Behind the brush roller of a robot vacuum, a flexible strip has to wipe the floor so that dirt stays in front of the suction mouth. It is held in a groove in the underside of a plastic guard. The groove is 1.5 mm wide, 120.4 mm long and 2.8 mm deep, and its mouth is 3 mm above the floor; glue may be used. The guard rides on the floor on its own skids, so this height stays constant. The strip drags over tiles, wood and carpet at 0.3 m/s, meets grit, water and floor cleaner, and must bend over crumbs and spring back. The demand is 200,000 a year.

EPDM rubber bends easily, recovers, and withstands water and cleaning agents. The strip has one constant thickness, so it is cut from 1.5 mm sheet on a steel-rule die; a moulding tool would add nothing.

It is a plain rectangle of 120 × 6.3 mm. The length leaves 0.2 mm at each end of the groove, so the strip does not buckle when it is pushed in. The thickness fills the groove's width, and glue secures it.

Of the height, 2.8 mm sits in the groove and 3.5 mm hangs free. With only 3 mm free, the edge would just reach the floor, with no overlap. A steel-rule die holds the height of a rubber strip to about ±0.3 mm, so about half the strips would hang clear of the floor from the start, by up to 0.3 mm, and let fine dust through. The further 0.5 mm makes the edge overlap the floor by 0.2 to 0.8 mm. Where so short a blade is too stiff to bend that far, it lifts the guard, which is free to rise, by no more than the overlap until the edge has worn in. As the edge wears, a gap opens, and the strip is then due for replacement. With no holes or shaped ends, it fits either way round.

CAD program (OpenSCAD, mm):

```openscad
// Roller lip. A blade that stands in the guard's groove and wipes the floor behind the roller.
// Drawn lying flat: the floor is at x = 0, the free edge at x = 0.5, the edge in the groove at x = -5.8, and z is the thickness.

$fn = 96;

LIP = [13.2, 1.5, 5.8];
LIP_OVERLAP = 0.5;  // the free edge reaches this far past the floor, so that a strip cut short still wipes

module lip() {
    translate([-LIP[2], -60, 0])
        cube([LIP[2] + LIP_OVERLAP, 120, LIP[1]]);
}

lip();
```
